- Closes the outer end of a drone's arm and carries a navigation lamp.
- Datum: the outer face of the last clamp, on the tube's axis.
- The clamp is 100 mm square and 18 mm thick, with four M4 threads at ±32 mm across and ±41 mm up. Its sides should be covered too.
- Flat plates lie on the clamp's top and underside, right out to the datum face; leave them free.
- The 75 mm tube stands 7 mm out of the clamp.
- Lamp: 12 mm body, 14 mm long, 8 g, central and facing outward, with a 3 mm lead from the tube.
- Loads: its own mass and the rotor's shaking. Sun and rain.
- 120 a year.

A thin hollow box with inside bosses, 120 times a year, is quick to print in PA12 powder and needs no mould. It is dyed dark.

The box stands 32 mm out from the clamp, which leaves 29.6 mm inside for the tube's end, the lamp body and its lead. Walls are 2.4 mm. Two cheeks reach back 18 mm over the clamp's sides with 0.3 mm of play each. There are none above or below, where the plates lie.

Four bosses carry the M4 screws straight to the clamp's face, so tightening them doesn't bend the thin front. They keep about 8 mm away from the tube. The heads sink into counterbores 8 mm wide and 7 mm deep. The lamp is glued into a 12 mm hole in the middle, and the outer edges are rounded to 3 mm.

The part in CadQuery (millimetres):

```python
"""End cap. Origin on the outer clamp's outer face; its cheeks cover that clamp's sides."""

import cadquery as cq

CLEAR = {3: 3.4, 4: 4.5, 5: 5.5, 6: 6.6, 8: 9}  # clearance holes
CLAMP = 100
CLAMP_T = 18
CAP_SCREW_Y, CAP_SCREW_Z = 32, 41
CAP_L, CAP_T, CAP_R, LAMP_HOLE = 32, 2.4, 3, 12
FROM_X = (False, True, True)


def four(x, y):
    return [(x, y), (-x, y), (-x, -y), (x, -y)]


inside = CLAMP + 0.6
cap = (
    cq.Workplane("XY", origin=(-CLAMP_T, 0, 0))
    .box(CAP_L + CLAMP_T, inside + 2 * CAP_T, CLAMP, centered=FROM_X)
    .faces(">X")
    .edges()
    .fillet(CAP_R)
)
cap = cap.cut(
    cq.Workplane("XY", origin=(-CLAMP_T, 0, 0)).box(CLAMP_T, inside, CLAMP, centered=FROM_X)
)

bosses = (
    cq.Workplane("YZ")
    .pushPoints(four(CAP_SCREW_Y, CAP_SCREW_Z + 4.5))
    .rect(13, 22)
    .extrude(CAP_L - CAP_T)
    .edges("|X")
    .fillet(6)
)  # screw bosses
pocket = (
    cq.Workplane("YZ")
    .rect(inside, CLAMP - 2 * CAP_T)
    .extrude(CAP_L - CAP_T)
    .edges("|X")
    .fillet(3)
    .cut(bosses)
)

result = (
    cap.cut(pocket)
    .copyWorkplane(cq.Workplane("YZ", origin=(CAP_L, 0, 0)))
    .pushPoints([(0, 0)])
    .hole(LAMP_HOLE)
    .pushPoints(four(CAP_SCREW_Y, CAP_SCREW_Z))
    .cboreHole(CLEAR[4], 8, 7)
)
```
